Design the base of a hand drive that bolts to a cabinet's front panel, carries the lever's pivot and stops the lever at both ends; 6,000 a year.

All from the pivot axis. The pin is 8 mm. A crank on it, 15.9 mm wide over its rivets, sweeps a 37 mm radius back through base and panel. The lever's yoke straddles the base, 28.6 mm inside. A 14 mm sleeve across the yoke, 26 mm from the pivot, must come to rest 8° above the line of the base at either end.

A detent arch covers all this, with its inner face at 39.5 mm. Its feet lie on your front face, 23.5 mm behind the pivot, under the same two M6 carriage bolts, 72 mm to each side.

The crank can load the pivot with 2,450 N. Someone may also heave 300 N on the knob, 176 mm out: 300 × 176/26 = 2.0 kN at the sleeve, without bending anything. The panel is stiff.

The crank runs through the middle of the base, so the strength has to go round it. The bracket is a channel of 3 mm S355MC, 28 mm wide outside to fit the yoke with 0.3 mm each side, and 22 mm inside to clear the crank.

A 68 mm window cuts away floor and bends. The crank's circle is 61 mm wide at the cheeks' lower edge, so it passes. Across the window the two cheeks, 17.5 mm deep on edge, carry the load.

The cheeks' upper edges are also the stop. They lie 3.5 mm below the pivot, where the sleeve meets them at 8°. Each takes half of the 2.0 kN. The boss round the pivot has a radius of 16.5 mm, inside the 19 mm that the sleeve's near side sweeps. Stress at the stop is estimated at no more than 205 MPa, still to be tested, against a yield of 355.

S355MC takes the 2.5 mm bends without cracking. The pivot holes are pierced after bending, so they line up. Square holes keep the carriage bolts from turning.

CAD program (build123d, mm):

```python
"""Bracket."""

from build123d import *

DRIVE_W, BOLT_X, BOLT_EAR, BOLT_SQUARE = 28, 72, 16, 7
ARCH_R = 42.5
ARCH_T = 3
BASE_Y = -23.5
BRACKET_T, BRACKET_R, CHEEK_Y, BOSS_R, WINDOW_X, CHEEK_X, RELIEF = 3, 2.5, -3.5, 16.5, 34, 43, 3
PIVOT_HOLE = 8.2


def outline(corners):
    """A face from its corners, (x, y, radius)."""
    with BuildSketch() as face:
        with BuildLine():
            FilletPolyline([c[:2] for c in corners], radius=[c[2] for c in corners], close=True)
        make_face()
    return face.sketch


def strip(corners, radii, thickness):
    """The section of a bent strip, from the corners of its middle line and its inside radii."""
    with BuildSketch() as section:
        with BuildLine():
            FilletPolyline(corners, radius=[r + thickness / 2 for r in radii])
        trace(line_width=thickness)
    return section.sketch


def channel(length, span, thickness, radius, tip):
    """The section of a U that is open towards -X, with its back at x = length."""
    x, y = length - thickness / 2, (span - thickness) / 2
    return strip([(tip, -y), (x, -y), (x, y), (tip, y)], [radius] * 2, thickness)


def drive_plan(bolt_x):
    """A strip with a round ear and a square bolt hole at each end."""
    with BuildSketch() as plan:
        Rectangle(2 * bolt_x, DRIVE_W)
        with GridLocations(2 * bolt_x, 0, 2, 1):
            Circle(BOLT_EAR)
        fillet(plan.vertices().filter_by(lambda v: abs(abs(v.Y) - DRIVE_W / 2) < 0.01), 6)
        with GridLocations(2 * bolt_x, 0, 2, 1):
            Rectangle(BOLT_SQUARE, BOLT_SQUARE, mode=Mode.SUBTRACT)
    return plan.sketch


CHEEK_ROOT = BASE_Y + BRACKET_R


def cheek():
    """The bracket's side, from the end of its bend up; it stands under the arch."""
    inside = ARCH_R - ARCH_T - 0.5
    with BuildSketch() as side:
        add(outline([(-CHEEK_X, CHEEK_ROOT, 0), (CHEEK_X, CHEEK_ROOT, 0), (inside, CHEEK_ROOT + 4, 6), (inside, CHEEK_Y, 1.5), (-inside, CHEEK_Y, 1.5), (-inside, CHEEK_ROOT + 4, 6)]))
        Circle(BOSS_R)
        fillet(side.vertices().filter_by(lambda v: abs(v.Y - CHEEK_Y) < 0.01 and abs(v.X) < BOSS_R), 2)
        Circle(PIVOT_HOLE / 2, mode=Mode.SUBTRACT)
    return side.sketch


sole, back = DRIVE_W - 2 * (BRACKET_T + BRACKET_R), BASE_Y - BRACKET_T
with BuildPart() as bracket:
    with BuildSketch(Plane.XZ.offset(-BASE_Y)):
        add(drive_plan(BOLT_X))
        Rectangle(2 * (CHEEK_X + RELIEF), DRIVE_W, mode=Mode.SUBTRACT)
        Rectangle(2 * (CHEEK_X + RELIEF), sole)
    extrude(amount=BRACKET_T)
    with BuildSketch(Plane((0, 0, 0), x_dir=(0, -1, 0), z_dir=(1, 0, 0))):
        add(channel(-back, DRIVE_W, BRACKET_T, BRACKET_R, -CHEEK_ROOT - 0.01))
    extrude(amount=CHEEK_X, both=True)
    with Locations((0, CHEEK_ROOT, 0)):  # the window for the crank
        Box(2 * WINDOW_X, 10, 2 * DRIVE_W, align=(Align.CENTER, Align.MAX, Align.CENTER), mode=Mode.SUBTRACT)
    with BuildSketch(Plane.XY.offset(DRIVE_W / 2)):
        add(cheek())
    mirror(extrude(amount=-BRACKET_T), Plane.XY)

result = bracket.part
```
